Please design the lower shell of a small indoor drone. It carries two cameras and a battery pack that slides out at the tail. Datum: drone's centre at table level, nose toward −y, z up.

The frame above is flat at z 19, 25.6 mm wide, with side housings to x ±16.3. Only two lips stand 0.9 mm below it, at x ±10.7 to ±11.6, y −25 to −19; they locate the shell between its side walls. Screws of 1.4 mm go up at (±7.2, −33) and (±14.4, 4.8).

The front camera is 8 mm square from y −36 to −33, with a 4.4 mm barrel to y −40.7 on an axis at z 19. The downward one is 8 mm square, centred at y −27.8, shoulder at z 12.2, with a 4.4 mm barrel to z 11.4.

The pack is 23.2 mm wide, z 8.5 to 18.8, y −17.9 to 31.2. A catch under it, 4 mm wide and 1.2 mm deep, has a square rear face at y 29.5. The pack's socket hangs from above just ahead of it, 9 mm wide, y −21.7 to −18.2, down to z 12.8; keep clear of it.

Stop the pack there, hold it against 13 N downward or rearward, and release it by finger. Electronics above need air for 1.2 W. Yearly need: 200,000.

Holding the pack and letting it go by finger decide this part. I mould it in ABS, 0.95 mm thick, and make the latch from its floor. A tongue rooted at y 16 tapers from 14 to 7 mm and ends in a drooping tab. The pack's catch drops into a window 4.8 mm wide and bears on its square edge, so pulling cannot cam it open. To free it, the tongue bends 1.15 mm at the catch, 13.5 mm from its root: 1.5 x 0.95 x 1.15 / 13.5² = 0.9% strain.

Smooth walls guide the pack with under 0.2 mm a side, and two ribs stop its nose. A large floor window, 17 mm wide, leaves the pack open to air; its round rear end leads the latch's pull into the side walls. Slots in the chin and just behind it feed the electronics. The downward camera sits in a pocket above a recessed opening. The front camera's hole is half in this shell, open at the seam, so it needs no side core.

CAD program (CadQuery, mm):

```python
"""Belly cover."""

import math
import cadquery as cq

RIM_Z, SEAM_Z, BELLY_Z = 25, 19, 7.5        # canopy on frame, frame on belly cover, underside
DRAFT = 2
RIB = 0.9
PLAY = 0.1
RIB_DRAFT = 0.7
LEAD_IN = 0.3
HALF_W, NOSE_Y, TAIL_Y = 13, -40.5, 37.5
NOSE_HALF_W = 10.3
SHOULDER_Y = 26
FLANK_R = 40
EAR_R = 1.5
CHIN = [(-36.4, 13.2), (-27.5, BELLY_Z)]
CHIN_R, BELLY_EDGE, BELLY_WALL, BELLY_END_Y, MOUTH_Y = 5, 2.6, 0.95, 30.5, 19  # wall and mouth of the battery bay
GILL_XS, GILL_Y, GILL_L, GILL_W = (4.9, 7.1), -37.3, 2.4, 1.1  # air inlets in the chin, beside the camera
INLET_X, INLET_Y, INLET_L, INLET_W = 7.9, -24.3, 10, 2.5  # and under it
BEZEL_D, BEZEL_Y = 6.4, -40.9
CLEAR_D = 1.8
HEAD_ROOM_D = 3.1
FRONT_SCREW = (7.2, -33)
LUG_SCREW = (14.4, 4.8)
LUG_D, LUG_T, WELL_T = 3.8, 1.8, 0.9        # the belly cover's lugs lie under the lamp housings
CAM_W, CAM_BASE_L, CAM_BARREL_D = 8, 3, 4.4
FRONT_CAM_Y = -33
DOWN_CAM_Y = -27.8
DOWN_CAM_Z = 12.2
DOWN_CAM_POCKET_H = 1.8
DOWN_CAM_WALL = 1
FLOOR_Z = BELLY_Z + BELLY_WALL
POWER_HEAD_L = 4.9
CELL_H = 8
CELL_Y = -13
CASE_WALL = 0.7
CASE_Z = FLOOR_Z + PLAY / 2
CELL_Z = CASE_Z + CASE_WALL + CELL_H / 2
CASE_Y = CELL_Y - POWER_HEAD_L
STOP_XS = (4.9, 5.95)
BAY_WINDOW_W, BAY_WINDOW_YS = 17, (-17, 12)  # the pack lies open to the air
BARB_W = 4
BARB_RAMP = 2.2
BARB_LAND = 0.8
BARB_Y = 29.5
LATCH_W, LATCH_TIP_W, LATCH_SLIT, LATCH_ROOT_Y, LATCH_KNEE_Y, LATCH_END_Y, LATCH_DROP = 14, 7, 1, 16, 32, 36.5, 1.6


def slope(degrees):
    return math.tan(math.radians(degrees))


def pair(x, y):
    return [(-x, y), (x, y)]


def post(at, root_z, tip_z, d):
    """A round boss or cored hole, d across at its tip and drafted toward its root."""
    h = tip_z - root_z
    return cq.Workplane(origin=(*at, root_z)).circle(d / 2 + h * slope(RIB_DRAFT)).extrude(h, taper=RIB_DRAFT)


def pilot(at, mouth_z, end_z, d):
    """A pin hole, d across behind the lead-in at its mouth."""
    return (
        cq.Workplane("XZ", origin=(*at, 0))
        .polyline([(0, mouth_z), (d / 2 + LEAD_IN / 2, mouth_z), (d / 2, mouth_z - LEAD_IN), (d / 2, end_z), (0, end_z)])
        .close()
        .revolve(360, (0, 0, 0), (0, 1, 0))
    )


def rib(xs, ys, root_z, tip_z):
    """A rib between xs and ys at its tip, drafted toward its root."""
    h = tip_z - root_z
    grow = 2 * h * slope(RIB_DRAFT)
    return (
        cq.Workplane(origin=(sum(xs) / 2, sum(ys) / 2, root_z))
        .rect(abs(xs[1] - xs[0]) + grow, abs(ys[1] - ys[0]) + grow)
        .extrude(h, taper=RIB_DRAFT)
    )


def block(xs, ys, zs):
    return cq.Workplane(origin=(sum(xs) / 2, sum(ys) / 2, sum(zs) / 2)).box(*(abs(b - a) for a, b in (xs, ys, zs)))


def about(middle, size):
    return middle - size / 2, middle + size / 2


def belly_outline(z, inset, wall):
    """The belly cover's outline at height z, drawn in by inset from the one at the seam."""
    lean, back = (RIM_Z - SEAM_Z) * slope(DRAFT), TAIL_Y + 2
    taper = (HALF_W - NOSE_HALF_W) / (-SHOULDER_Y - NOSE_Y)
    turn = math.atan(taper)
    flank_x = HALF_W - lean - wall - inset
    flank_y = -SHOULDER_Y + inset * math.tan(turn / 2)
    nose_x = NOSE_HALF_W - lean - wall - 3 * taper - inset * (1 - math.sin(turn)) / math.cos(turn)
    reach = (FLANK_R - wall - inset) * math.tan(turn / 2)  # from the flank's corner to the ends of its arc
    nose = (nose_x, NOSE_Y - 3 + inset)
    arc_start = (flank_x - reach * math.sin(turn), flank_y - reach * math.cos(turn))
    arc_end = (flank_x, flank_y + reach)
    return (
        cq.Workplane(origin=(0, 0, z))
        .moveTo(*nose)
        .lineTo(*arc_start)
        .tangentArcPoint(arc_end, relative=False)
        .lineTo(flank_x, back - inset)
        .lineTo(-flank_x, back - inset)
        .lineTo(-arc_end[0], arc_end[1])
        .tangentArcPoint((-arc_start[0], arc_start[1]), relative=False)
        .lineTo(-nose[0], nose[1])
        .close()
        .val()
    )


def belly_body(wall=0.0):
    """The belly cover's outer body, or with wall the room in it, running on past the bay's mouth."""
    lean, back = (RIM_Z - SEAM_Z) * slope(DRAFT), TAIL_Y + 2
    (knee_y, knee_z), nose_y = CHIN[0], NOSE_Y + lean
    low_z = BELLY_Z - 1
    body = cq.Solid.makeLoft(
        [belly_outline(SEAM_Z, 0, wall), belly_outline(low_z, (SEAM_Z - low_z) * slope(DRAFT), wall)], True
    )
    side = (
        cq.Workplane("YZ", origin=(-HALF_W - 1, 0, 0))
        .polyline([(2 * nose_y - knee_y, 2 * SEAM_Z - knee_z), *CHIN, (back + 3, BELLY_Z), (back + 3, 2 * SEAM_Z - knee_z)])
        .close()
    )
    if wall:
        side = side.offset2D(-wall)
    side = (
        side.extrude(2 * (HALF_W + 1))
        .edges("|X")
        .filter(lambda e: e.Center().y < 0 and e.Center().z < SEAM_Z)
        .fillet(CHIN_R - wall)
    )
    return (
        cq.Workplane(obj=body)
        .intersect(side)
        .faces()
        .filter(lambda f: abs(f.normalAt().x) < 0.01)
        .edges()
        .filter(lambda e: abs(e.Center().x) > 5 and e.Center().z < SEAM_Z - 0.5 and e.Center().y < back - 1)
        .fillet(BELLY_EDGE - wall)
    )


def camera_bezel(way):
    """Half of the ring round the front camera's lens: above (+1) or below (-1) the seam."""
    return (
        cq.Workplane("XZ", origin=(0, BEZEL_Y, SEAM_Z))
        .circle(BEZEL_D / 2)
        .extrude(-5)
        .faces("<Y")
        .chamfer(LEAD_IN)
        .intersect(block(about(0, 2 * BEZEL_D), (BEZEL_Y - 1, BEZEL_Y + 6), (SEAM_Z, SEAM_Z + way * BEZEL_D)))
    )


def camera_bore(play):
    return (
        cq.Workplane("XZ", origin=(0, BEZEL_Y, SEAM_Z))
        .circle(CAM_BARREL_D / 2 + play)
        .extrude(-(FRONT_CAM_Y - CAM_BASE_L - BEZEL_Y))
    )


def latch_profile(under, over):
    """The battery latch seen from the side, from under to over its underside: a tongue of the bay's floor, ending in a tab that droops."""
    droop = math.atan2(LATCH_DROP, LATCH_END_Y - LATCH_KNEE_Y)
    low, high = ([(LATCH_ROOT_Y, BELLY_Z + t), (LATCH_KNEE_Y + t * math.tan(droop / 2), BELLY_Z + t), (LATCH_END_Y, BELLY_Z - LATCH_DROP + t / math.cos(droop))] for t in (under, over))
    return cq.Workplane("YZ").polyline([*low, *high[::-1]]).close()


DOWN_CAM_END_Y = DOWN_CAM_Y + CAM_W / 2 + PLAY


def make_belly():
    """The lower shell: chin, camera seats, and the battery bay, whose smooth walls and floor guide the pack, with its latch."""
    pocket = CAM_W + 2 * PLAY
    inside = rib(about(0, CAM_W + 3), (FRONT_CAM_Y + PLAY, FRONT_CAM_Y + PLAY + RIB), BELLY_Z, SEAM_Z - 1.5)
    for at in pair(*FRONT_SCREW):
        inside = inside.union(post(at, BELLY_Z, SEAM_Z, HEAD_ROOM_D + 2 * RIB))
    for side in (-1, 1):
        inside = inside.union(rib([side * x for x in STOP_XS], (DOWN_CAM_END_Y, CASE_Y - PLAY), BELLY_Z, CELL_Z))  # stops the pack short of its socket
    # housing of the downward camera
    inside = inside.union(
        rib(about(0, pocket + 2 * DOWN_CAM_WALL), (FRONT_CAM_Y + PLAY + RIB / 2, DOWN_CAM_END_Y + DOWN_CAM_WALL), BELLY_Z, DOWN_CAM_Z + DOWN_CAM_POCKET_H)
    )
    inside = inside.intersect(belly_body(BELLY_WALL / 2))

    # tapered, so that it bends evenly
    half = [(LATCH_W / 2, LATCH_ROOT_Y), (LATCH_W / 2, MOUTH_Y), (LATCH_TIP_W / 2, LATCH_END_Y)]
    latch = (
        cq.Workplane()
        .polyline([*half, *[(-x, y) for x, y in half[::-1]]])
        .close()
        .extrude(FLOOR_Z + 1)
        .edges("|Z and >Y")
        .fillet(EAR_R)
        .intersect(latch_profile(0, BELLY_WALL).extrude(LATCH_W, both=True))
    )

    belly = belly_body().union(camera_bezel(-1))
    for x, y in pair(*LUG_SCREW):
        belly = belly.union(
            cq.Workplane(origin=(x - math.copysign(LUG_D / 4, x), y, SEAM_Z)).slot2D(1.5 * LUG_D, LUG_D).extrude(-LUG_T)
        )
    belly = belly.cut(belly_body(BELLY_WALL)).union(inside)
    belly = belly.cut(
        cq.Workplane("YZ")
        .polyline([(MOUTH_Y, BELLY_Z), (TAIL_Y + 3, BELLY_Z), (TAIL_Y + 3, SEAM_Z), (BELLY_END_Y, SEAM_Z), (BELLY_END_Y, SEAM_Z - 1), (MOUTH_Y, BELLY_Z + BELLY_EDGE)])
        .close()
        .extrude(HALF_W + 1, both=True)
    )

    # the latch: the pack's barb drops into its window and bears on a square edge, until a finger bends the tab down
    belly = belly.union(latch)
    underside = cq.Workplane(origin=(0, 0, BELLY_Z))
    barb_end_y = BARB_Y + 2 * PLAY
    barb_window = (
        block(about(0, BARB_W + 8 * PLAY), (barb_end_y - (BARB_RAMP + BARB_LAND + 5 * PLAY), barb_end_y), (BELLY_Z, FLOOR_Z))
        .edges("|Z")
        .fillet(LEAD_IN)
    )
    slits = (
        underside.pushPoints(pair((LATCH_W + LATCH_SLIT) / 2, MOUTH_Y))
        .slot2D(2 * (MOUTH_Y - LATCH_ROOT_Y), LATCH_SLIT, 90)
        .extrude(BELLY_WALL)
    )
    bay_window = (  # its round end leads the latch's pull into the side walls
        underside.pushPoints([(0, sum(BAY_WINDOW_YS) / 2)])
        .slot2D(BAY_WINDOW_YS[1] - BAY_WINDOW_YS[0], BAY_WINDOW_W, 90)
        .extrude(BELLY_WALL)
        .union(
            block(about(0, BAY_WINDOW_W), (BAY_WINDOW_YS[0], BAY_WINDOW_YS[0] + BAY_WINDOW_W), (BELLY_Z, FLOOR_Z))
            .edges("|Z")
            .fillet(BELLY_EDGE)
        )
    )
    belly = belly.cut(barb_window).cut(slits).cut(bay_window)

    # air for the electronics above comes in at the chin and just behind it
    gills = (
        underside.pushPoints([at for x in GILL_XS for at in pair(x, GILL_Y)])
        .slot2D(GILL_L, GILL_W, 90)
        .extrude(SEAM_Z - BELLY_Z)
    )
    inlets = underside.pushPoints(pair(INLET_X, INLET_Y)).slot2D(INLET_L, INLET_W, 90).extrude(SEAM_Z - BELLY_Z)
    belly = belly.cut(gills).cut(inlets)

    # the downward camera's pocket, and its window in a recess
    belly = (
        belly.cut(block(about(0, pocket), about(DOWN_CAM_Y, pocket), (DOWN_CAM_Z, DOWN_CAM_Z + DOWN_CAM_POCKET_H)))
        .cut(rib(about(0, CAM_W), about(DOWN_CAM_Y, CAM_W), BELLY_Z - 1, DOWN_CAM_Z - DOWN_CAM_WALL))
        .cut(pilot((0, DOWN_CAM_Y), DOWN_CAM_Z, DOWN_CAM_Z - DOWN_CAM_WALL, CAM_BARREL_D + 2 * PLAY))
    )
    for at in pair(*FRONT_SCREW):
        belly = belly.cut(post(at, BELLY_Z, SEAM_Z - WELL_T, HEAD_ROOM_D))
        belly = belly.cut(pilot(at, SEAM_Z, SEAM_Z - WELL_T, CLEAR_D))
    for at in pair(*LUG_SCREW):
        belly = belly.cut(pilot(at, SEAM_Z, SEAM_Z - LUG_T, CLEAR_D))
    return belly.cut(camera_bore(PLAY))


result = make_belly()
```
